The belt tensioner of a mower deck is an arm of 12 mm steel plate that swings through 26 degrees on a shoulder screw. Design the hub at its pivot; the hole in the arm can be cut to suit. The screw's shoulder is 12 mm in diameter and 30 mm long between its head and the seat. The hub runs on two flanged bronze bushes, 14 mm outside and 9 mm long, including collars 1 mm thick. Belt and spring together load the pivot sideways with about 650 N, and the belt pulls 14 mm above the hub's middle with 450 N. Grass dust settles here. One per machine makes 100 a year.

The length follows from the screw. Of its 30 mm shoulder, the two bush collars take 2 mm, and 0.4 mm is left as play so that the arm swings freely. That leaves 27.6 mm.

It pays to use all of it. The belt pulls off-centre and tries to tip the arm, with 450 N × 14 mm = 6.3 N·m. With the bushes at the far ends, their middles 20.6 mm apart, this adds 306 N to each one's share of 325 N. The pressure is then 631 / (12 × 9) = 6 MPa, light for bronze.

The hub is turned from S355, 28 mm outside, and its bore is reamed to 14 mm for the bushes. The 7 mm wall stiffens the bore against the pull of the weld to the arm, but can't be trusted to hold it within the 0.018 mm of an H7 fit, so the bore is reamed after welding. The bore is masked before coating.

Both ends of the bore have a chamfer of 1 mm at 45°. Sharp ends would shave the bushes on their way in and hold the collars off the hub's faces by the radius at their root, which eats into the 0.4 mm of play. Of the 8 mm of each bush behind its collar, 7 mm still sit tight in the bore.

The model, in CadQuery:

```python
"""Arm hub."""

import cadquery as cq

ARM_HUB = (28, 27.6)


def spacer(inside, outside, length):
    return (
        cq.Workplane("XY")
        .circle(outside / 2)
        .extrude(length)
        .edges("%CIRCLE")
        .chamfer(0.5)
        .faces(">Z")
        .workplane(origin=(0, 0, length))
        .hole(inside)
    )


def make_arm_hub():
    return (
        spacer(14, *ARM_HUB)
        .edges("%CIRCLE")
        .edges(cq.selectors.RadiusNthSelector(0))
        .chamfer(1)  # leads the bushes in, and clears the radius under their collars
    )


result = make_arm_hub()
```
